A loader's blank tray hangs on the front of a steel column through this seat. The datum is the centre of the seat, on the column's centre line.

- Column: box section with a 6 mm wall; its front is flat over a width of 76 mm.
- Tray bracket: a 10 mm plate with four upright slots for M12 screws, at ±20 mm across and ±40 mm up, with 2.5 mm washers.
- Load: tray and blanks weigh 400 N, centred 215 mm to the right. With the table run out they also pull forward with 75 N m.
- The bracket is taken off and levelled again in service.
- Coolant runs down the column.
- Needed: 200 a year.

The column's 6 mm wall would give an M12 little more than three turns of thread, too few for screws that are undone in service. A thicker seat solves that: a piece of S235 flat bar, 70 x 120 x 16 mm, sawn off and welded on.

An M12 x 25 screw passes 2.5 mm of washer and 10 mm of bracket, and has 12.5 mm left. That is seven turns, and its end stays 3.5 mm short of the column's wall.

The forward moment puts 75 / 0.08 = 940 N on the upper pair, 470 N a screw. The sideways load asks about 0.5 kN of friction at each screw, which an M12's clamping force covers many times over.

At 70 mm wide the seat leaves 3 mm of flat column on each side for the weld. The weld runs all round; with a gap in it, coolant would creep in behind the seat and rust the threads from the back. The four holes are drilled right through before welding and tapped after it, so that heat doesn't pull their threads out of place. The column's wall then closes them behind, so a bottoming tap finishes them: its lead of at most two turns, 3.5 mm, leaves the 12.5 mm of full thread that the screw needs. Below that the model has only the tapping drill's hole, down to the wall.

The model, in build123d:

```python
"""Column pad, welded on all round. The origin is the centre of its back, which lies on the column; y points up the column and z forward, out of it."""

import math
from itertools import product as every
from typing import NamedTuple
from build123d import *

LEFT, RIGHT, FRONT, BACK, DOWN, UP = (Vector(v) for v in ((-1, 0, 0), (1, 0, 0), (0, -1, 0), (0, 1, 0), (0, 0, -1), (0, 0, 1)))
PITCH = {3: 0.5, 4: 0.7, 5: 0.8, 6: 1.0, 8: 1.25, 10: 1.5, 12: 1.75, 16: 2.0}
COUNTERBORE = {3: 6.5, 4: 7.5, 5: 9.5, 6: 11, 8: 15}
CONE_HEAD = 2.24  # ISO 10642: head over thread
PAD_W = 70
PAD_H = 120
PAD_T = 16
PAD_THREAD = 12.5  # full thread; a bottoming tap's lead takes the last two turns before the column's wall


class Holes(NamedTuple):
    name: str
    up: Vector  # out of the face
    at: list  # the mouths
    d: float
    depth: float
    kind: str = "drilled"  # or tapped, reamed, bored
    through: bool = True
    screw: float = 0  # the screw that passes
    sunk: float = 0  # depth of the counterbore
    cone: bool = False  # countersunk
    pitch: float = 0
    lead: float = 0  # lead-in chamfer
    point: float = 0  # angle of the drill's point at the bottom; 180 leaves it flat

    @property
    def core(self):
        """Size and depth of the drill before the tap or reamer."""
        return round(self.d - (self.pitch or 0.2) + 0.001, 1), self.depth + 1.5 * self.pitch + 0.5


def both(size):
    return -size, size


def grid(x, y, z):
    """A point for every choice among the values given."""
    return [Vector(p) for p in every(*(v if isinstance(v, (list, tuple)) else [v] for v in (x, y, z)))]


def frame(origin, z, x=None):
    return Plane(origin, x_dir=x, z_dir=z).location


def tapped(name, up, at, d, depth, through=True, pitch=0):
    return Holes(name, up, at, d, depth, "tapped", through, pitch=pitch or PITCH[d])


PAD_HOLES = tapped("tray bracket screws", UP, grid(both(PAD_W / 2 - 15), both(PAD_H / 2 - 20), PAD_T), 12, PAD_THREAD)  # tapped after welding
PAD_CORES = Holes("tapping holes", PAD_HOLES.up, PAD_HOLES.at, PAD_HOLES.core[0], PAD_T)  # drilled before welding
CUT = Mode.SUBTRACT
ON_TOP, BELOW = (Align.CENTER, Align.CENTER, Align.MIN), (Align.CENTER, Align.CENTER, Align.MAX)


def drill(*patterns):
    for h in patterns:
        with Locations(*(frame(p, h.up) for p in h.at)):
            Cylinder(h.d / 2, h.depth, align=BELOW, mode=CUT)
            if h.kind in ("tapped", "reamed") and not h.through:
                Cylinder(h.core[0] / 2, h.core[1], align=BELOW, mode=CUT)
            if h.sunk:
                Cylinder(COUNTERBORE[h.screw] / 2, h.sunk, align=BELOW, mode=CUT)
            if h.cone:
                rim = CONE_HEAD * h.screw / 2
                Cone(h.d / 2, rim, rim - h.d / 2, align=BELOW, mode=CUT)
            if h.lead:
                Cone(h.d / 2, h.d / 2 + h.lead, h.lead, align=BELOW, mode=CUT)
            if 0 < h.point < 180:
                with Locations((0, 0, -h.core[1])):
                    Cone(0, h.core[0] / 2, h.core[0] / 2 / math.tan(math.radians(h.point / 2)), align=BELOW, mode=CUT)


with BuildPart() as pad:
    Box(PAD_W, PAD_H, PAD_T, align=ON_TOP)
    drill(PAD_HOLES, PAD_CORES)

result = pad.part
```
